Cast into the front of an epoxy plug, this live metal part screws the plug on a stud and must lock against the nut already there without touching the washer beneath. With the washer's top at z = 0, the M12 nut (18 mm across flats) ends at z = 10.8 and the M12 stud at z = 24; the epoxy round the part is at least 41 mm across, and an earthed insert lies at z = 38.3. A conductive screen shelters the part up to z = 6, beyond which a 95 kV impulse acts on the part. It takes 30 N·m, and 20,000 are needed a year.

To reach the stud past the nut, the part is a cup: 23 mm bore, 10 mm deep, over a nut that measures 20.8 mm across its corners. Its floor meets the nut when the rim is still 0.8 mm off the washer, so the plug takes no load off the contact.

The M12 thread is 12 mm long, one diameter, and runs into a relief 12.5 mm wide, where the stud's tip stops 1.8 mm short of the end. That end is closed by 1.5 mm of brass, which keeps the field off the air inside.

Outside, the cup is 29 mm across and 26.5 mm long. Its buried end has an 8 mm radius and stays smooth, because it faces the earthed insert 11 mm away. The knurl that holds it in the epoxy, not drawn, sits at the sheltered rim.

Free-cutting brass bar is turned, with rim, cup and thread cut in one chucking so that they run true.

The part in OpenSCAD (millimetres):

```openscad
// Threaded insert. A cup that screws on the stud and locks against the nut, clear of the washer; its closed end keeps the field off the air inside.
// Here z = 0 is the cup's rim, which lies 0.8 mm above the washer's top.

$fn = 96;

M12 = 12;
CUP_D = 29;
CUP_L = 26.5;
CUP_R = 8;
CUP_BORE = 23;
CUP_DEPTH = 10;
CUP_THREAD_L = 12;
CUP_RELIEF_D = 12.5;
CUP_RELIEF_W = 3;
CUP_FLOOR = CUP_DEPTH + CUP_THREAD_L + CUP_RELIEF_W;

eps = 0.01;

// The threaded insert's outside: smooth and round where the field is high. The knurl, not drawn, goes at the rim, where the conductive screen shelters it.
module cup_skin() {
    steps = $fn / 4;
    rotate_extrude()
        polygon(concat(
            [[0, 0], [CUP_D / 2, 0]],
            [for (i = [0 : steps])
                let (a = 90 * i / steps)
                [CUP_D / 2 - CUP_R + CUP_R * cos(a), CUP_L - CUP_R + CUP_R * sin(a)]],
            [[0, CUP_L]]
        ));
}

module cup() {
    difference() {
        cup_skin();
        translate([0, 0, -eps])
            cylinder(d = CUP_BORE, h = CUP_DEPTH + eps);
        translate([0, 0, -eps])
            cylinder(d = M12, h = CUP_FLOOR + eps);
        translate([0, 0, CUP_FLOOR - CUP_RELIEF_W])
            cylinder(d = CUP_RELIEF_D, h = CUP_RELIEF_W);
    }
}

cup();
```
